- Purpose: closes the fixed part of a drone's wing where the removable outer panel begins.
- Datum: leading edge at this station, and the chord plane. Room along the span: 3.5 mm.
- Wing section: chord 506. The outside of the skins lies at +22/-12 at 10% of the chord, +30/-12 at 30%, and +22/-10 at 60%. The wing is swept and tapers outward.
- Three things pass through, all 6 above the chord plane and swept 27° to the rib's normal: a 24 mm spar tube 155 behind the leading edge, a 15 mm cable connector at 225, and an 8 mm locating pin at 320. A socket bonded on the inboard face holds the pin.
- Loads through the socket: about 41 N outboard at launch, and 18 N up or down in a 4 g gust.
- Skins and a foam core are bonded to it. 300 a year.

The loads are small and the rib is mainly a surface to glue to, so 3 mm plywood is enough. It is light, bonds well and is cut flat by laser.

The laser cuts square edges, but the skins taper and the tubes pass at 27°. The outline is therefore drawn in until both faces clear the skin. The holes are ellipses: the 24 mm spar gets 28.9 x 24.2 mm.

The pin's hole leaves 0.3 mm above and below, so that the bonded socket alone sets its place. The socket sits inboard, so the 41 N at launch presses it against the rib and doesn't peel it off.

Four slots, each 34 mm long, lighten the plate clear of the holes. Their height follows the section and leaves about 6 mm of wood under each skin at their middles, and 5 mm at the least toward their ends. The rib runs from 1% to 99% of the chord.

The part in CadQuery (millimetres):

```python
"""Joint rib. The finished plate lies flat: its x runs aft, with the leading edge at x = 261.4, and its y runs up from the chord plane."""

import math
import cadquery as cq

BOND = 0.1
SEAM = 0.5  # from the rib's outboard face to the plane of the joint
PLY = 3
SWEEP = 29.5
HALF_SPAN = 1400
CHORDS = (600, 316)  # at the middle and at the tip
DEPTHS = (54, 15)
EDGE_R = 2.5  # the trailing edge's round, and the least one at the nose
CAMBER = 1.7
STATIONS = (0, 0.0003, 0.0012, 0.004, 0.01, 0.025, 0.05, 0.1, 0.18, 0.3, 0.45, 0.6, 0.75, 0.88, 1)
SKIN = 0.5
JOINT_X = 464
SPAR_SWEEP = 27
SPAR_Y, SPAR_Z = 181, 6
CENTRE_SPAR = (24, 20)
CABLE_LINE = 70
PIN_LINE = 165
JOINT_RIB_X = JOINT_X - SEAM - PLY / 2
PIN_D = 8
PLUG_D = 15
SIDES = (1, -1)


def cos(angle):
    return math.cos(math.radians(angle))


def tan(angle):
    return math.tan(math.radians(angle))


def foil(x, u, side, inset=0.0):
    """A point of the upper (1) or lower (-1) side at the share u of the chord, inset under the surface."""
    ends = []
    for k in (0, 1):
        def core(t):
            s = t * t
            half = 5 * (0.2969 * t - 0.126 * s - 0.3516 * s**2 + 0.2843 * s**3 - 0.1036 * s**4)  # NACA four-digit thickness
            return cq.Vector(k * HALF_SPAN, k * HALF_SPAN * tan(SWEEP) + EDGE_R + s * (CHORDS[k] - 2 * EDGE_R), (DEPTHS[k] - 2 * EDGE_R) * (CAMBER * s * (1 - s) ** 2 + side * half))

        t = math.sqrt(u)
        way = (core(t + 1e-5) - core(t - 1e-5)).normalized()
        ends.append(core(t) + cq.Vector(0, -way.z, way.y) * (side * (EDGE_R - inset)))
    return ends[0] + (ends[1] - ends[0]) * (x / HALF_SPAN)


def mean_line(x, u):
    return (foil(x, u, 1, EDGE_R) + foil(x, u, -1, EDGE_R)) * 0.5


def spar(x, behind=0):
    """A point on the spar's line, or on a line behind it, as the rib at x sees it."""
    return SPAR_Y + behind + x * tan(SPAR_SWEEP), SPAR_Z


def rib_edge(x, u, side):
    """A point of a rib's square-cut edge, low enough for both of its faces to clear the swept skin."""
    here = foil(x, u, side)
    across, way = foil(x + PLY / 2, u, side) - here, (foil(x, u * 1.001, side) - here).normalized()
    point = foil(x, u, side, SKIN + BOND + abs(across.y * way.z - across.z * way.y))
    return point.y, point.z


x = JOINT_RIB_X
passes = [(CENTRE_SPAR[0], 0), (PLUG_D, CABLE_LINE), (PIN_D + 0.4, PIN_LINE)]
lightening = (0.12, 0.21, 0.53, 0.75)
end = 0.99
nose = 0.01

shares = [nose, *(u for u in STATIONS if nose < u < end - 0.05), end]
upper, lower = ([rib_edge(x, u, side) for u in shares] for side in SIDES)
plate = (
    cq.Workplane("XY")
    .spline(upper)
    .lineTo(*lower[-1])
    .spline(lower[::-1])
    .close()
)
for d, behind in passes:
    plate = plate.moveTo(*spar(x, behind)).ellipse(
        d / 2 / cos(SPAR_SWEEP) + PLY / 2 * tan(SPAR_SWEEP) + 2 * BOND, d / 2 + BOND
    )
for u in lightening:
    middle, depth = mean_line(x, u), (foil(x, u, 1) - foil(x, u, -1)).Length
    plate = plate.moveTo(middle.y, middle.z).slot2D(34, round(depth - 14))
plate = plate.extrude(PLY / 2, both=True)

result = plate
```
